Each of two battery tubes in an underwater vehicle is closed for good at its plus end; with two vehicles a year that makes four closures. Measure from the tube's end face. The acrylic tube is 32 mm outside and bored to 27.6 mm for 9 mm. A contact stud (flange 12 × 1 mm, button 8.6 × 1.5 mm toward the cell, stem 4 × 4 mm) seats 6 mm inside, and a 2.4 mm lead is soldered to its stem. The cell's plus button, 10 mm across and 0.8 mm high, must touch the stud; a cell put in backwards must not. Outside, a 5 mm fork with a 10.4 mm slot, open downward, starts 4.5 mm from the end face, and has to locate the battery and stop it turning. Water presses with 0.40 MPa. Gas must escape at 0.2 bar through a 7 mm umbrella valve that needs a 2 mm seat.

A permanent joint to an acrylic tube is best cemented like to like, so the cap is turned from acrylic. Its plug is 27.5 mm across, which leaves 0.05 mm all round for cement. The 32 mm flange rests on the tube's end and passes on the water's 0.40 × 804 mm² = 320 N.

The plug's face stands 0.4 mm beyond the stud's button. A raised plus button reaches into the 12.2 mm pocket and makes contact; the flat end of a reversed cell stops on plastic.

Outside, a 12 mm boss has flats 10 mm apart, which sit in the fork's slot with 0.2 mm on each side. A 7 mm cup through the boss is filled with epoxy, 11 mm deep over the solder joint, so water can't follow the lead in.

The valve has to miss both boss and pocket, so it sits 9.8 mm off the axis. Its umbrella stands 1.2 mm off the flange and the fork only 0.5 mm, so it lies straight below the boss (toward -y), in the fork's open slot, with 1.7 mm on each side. Four 1 mm ports round its stem hole let the gas out. The walls beside its 5 mm bore are thin, 1.2 mm toward the pocket, so this is milled after the turning.

The model, in OpenSCAD:

```openscad
// Fixed battery cap.

$fn = 96;
eps = 0.01;

lead_in = 0.5;
battery_d = 32;
battery_land = 27.6;
// the flanges' chamfers lead the tube in between its forks
end_flange_t = 4;
end_flange_lead = 1.5;
end_boss = [12, 5];  // diameter, length
end_flats = 10;  // across the boss: they sit in the fork's slot and stop the battery turning
stud_button = [8.6, 1.5];
stud_flange = [12, 1];
// a stud's seat, from the flange's outer face; 11 of epoxy cover its solder joint
stud_z = 10;
stud_pocket_d = 12.2;
stud_hole = [4.1, 2.5];
end_cup_d = 7;
stud_sunk = 0.4;  // the plus stud lies behind the cap's face: only a cell's button reaches it
cell_start = stud_z + stud_flange[1] + stud_button[1];
fixed_plug_d = battery_land - 0.1;
fixed_plug_l = cell_start + stud_sunk - end_flange_t;
relief_at = [0, -9.8];
relief_bore = 5;
relief_seat_t = 2;
relief_ports = 4;
relief_port_d = 1;
relief_port_r = 1.9;
relief_stem_d = 1.6;

module flange_and_plug(d, length) {
    top = end_flange_t + length;
    rotate_extrude()
        polygon([
            [0, 0],
            [battery_d / 2 - end_flange_lead, 0],
            [battery_d / 2, end_flange_lead],
            [battery_d / 2, end_flange_t],
            [d / 2, end_flange_t],
            [d / 2, top - lead_in],
            [d / 2 - lead_in, top],
            [0, top]
        ]);
}

module boss() {
    r = end_boss[0] / 2;
    intersection() {
        translate([0, 0, -end_boss[1]])
            rotate_extrude()
                polygon([
                    [0, 0],
                    [r - lead_in, 0],
                    [r, lead_in],
                    [r, end_boss[1] + 1],
                    [0, end_boss[1] + 1]
                ]);
        cube([end_flats, 2 * end_boss[0], 4 * end_boss[1]], center = true);
    }
}

// What both caps of a battery tube have; the flange's outer face is z = 0, and the plug points to +z.
module battery_plug(d, length) {
    difference() {
        union() {
            flange_and_plug(d, length);
            boss();
        }
        translate([0, 0, stud_z])
            cylinder(d = stud_pocket_d, h = length);
        translate([0, 0, stud_z - stud_hole[1] - eps])
            cylinder(d = stud_hole[0], h = stud_hole[1] + 2 * eps);
        // cup for the epoxy over the solder joint
        translate([0, 0, stud_z - stud_hole[1] - battery_d])
            cylinder(d = end_cup_d, h = battery_d);
    }
}

difference() {
    battery_plug(fixed_plug_d, fixed_plug_l);
    translate([relief_at[0], relief_at[1], relief_seat_t])
        cylinder(d = relief_bore, h = battery_d);
    translate([relief_at[0], relief_at[1], -eps]) {
        cylinder(d = relief_stem_d, h = relief_seat_t + 2 * eps);
        for (i = [0 : relief_ports - 1])
            rotate([0, 0, i * 360 / relief_ports])
                translate([relief_port_r, 0, 0])
                    cylinder(d = relief_port_d, h = relief_seat_t + 2 * eps);
    }
}
```
